The transformer room of a container substation has two outer doors. This part is the upright of the right leaf at the edge where the leaves meet.

The leaf is 861 wide, 2,317 high and 50 thick. Rails 150 high and 50 thick join the upright's inner edge at top and bottom. A sheet lies on its rear face. Through that sheet come the screws of an insect screen, 98 from the leaf's meeting edge, which stand out 8 into the leaf.

The edge toward the other leaf carries a rubber baffle under a steel strip, held by seven M5 screws. They are spaced 320, centred on the height, 18 behind the leaf's front face. A rubber seal is glued to the upright's front face and laps the other leaf. Its ribs, 1 high, are squeezed flat when the doors are shut.

The lock holds the leaf only at top and bottom. Allow a gust of 500 Pa, of which this upright takes half the leaf's width: 500 × 0.43 = 215 N/m. Outdoor use. We build 120 a year.

Between its locked ends the upright must stay straight enough for the baffle and seal to work. A hollow section, 80 × 50 × 3, has a second moment of area of 294,000 mm⁴ against the wind. The gust bends it by 5 × 0.215 × 2,317⁴ / (384 × 210,000 × 294,000) = 1.3 mm. The seal's ribs can spring back only 1, but the other leaf's upright has the same section and takes the same gust, so the two bend together and the seal stays shut. Mild steel S235 is enough, since strength is not the limit.

The 50 is the leaf's thickness. The 80 leaves the screen's screws 18 from the upright's inner edge to their centres. With a section of 100 they would run into it.

It is sawn to length and welded to the rails. The seven screws get M5 threads in the wall itself, because no nut can be held inside. A wall of 3 gives nearly four threads, enough to clamp a thin strip on rubber. The holes are drilled in a jig, so that they match those of baffle and strip.

The model, in CadQuery:

```python
"""Bay meeting stile, drawn about its middle: the other leaf lies toward -x, the leaf's front toward -y."""

import cadquery as cq


def row(count, pitch, middle=0):
    return [middle + (i - (count - 1) / 2) * pitch for i in range(count)]


HEIGHT = 2591
TIMBER_H = 100
BASE_H = 140
CORNER_H = 118
FLOOR = TIMBER_H + BASE_H
HEAD = TIMBER_H + HEIGHT - CORNER_H  # underside of the top frame
OPENING_H = HEAD - FLOOR
DOOR_GAP = 8
LEAF_T = 50
LEAF_WALL = 3
LEAF_H = OPENING_H - 2 * DOOR_GAP
BAY_STILE = 80
STRIP_Y = 18
STRIP_SCREWS = row(7, 320)


def member(wide, high, wall, length):
    """A sawn hollow section about its middle."""
    outer = cq.Workplane("XY").box(wide, high, length).edges("|Z").fillet(2 * wall)
    bore = (
        cq.Workplane("XY")
        .box(wide - 2 * wall, high - 2 * wall, length)
        .edges("|Z")
        .fillet(wall)
    )
    return outer.cut(bore)


def make_bay_stile():
    return member(BAY_STILE, LEAF_T, LEAF_WALL, LEAF_H)


def strip_taps():
    return [(STRIP_Y - LEAF_T / 2, z) for z in STRIP_SCREWS]


taps = (
    cq.Workplane("YZ", origin=(-BAY_STILE / 2, 0, 0))
    .pushPoints(strip_taps())
    .circle(5 / 2)
    .extrude(LEAF_WALL)
)

result = make_bay_stile().cut(taps)
```
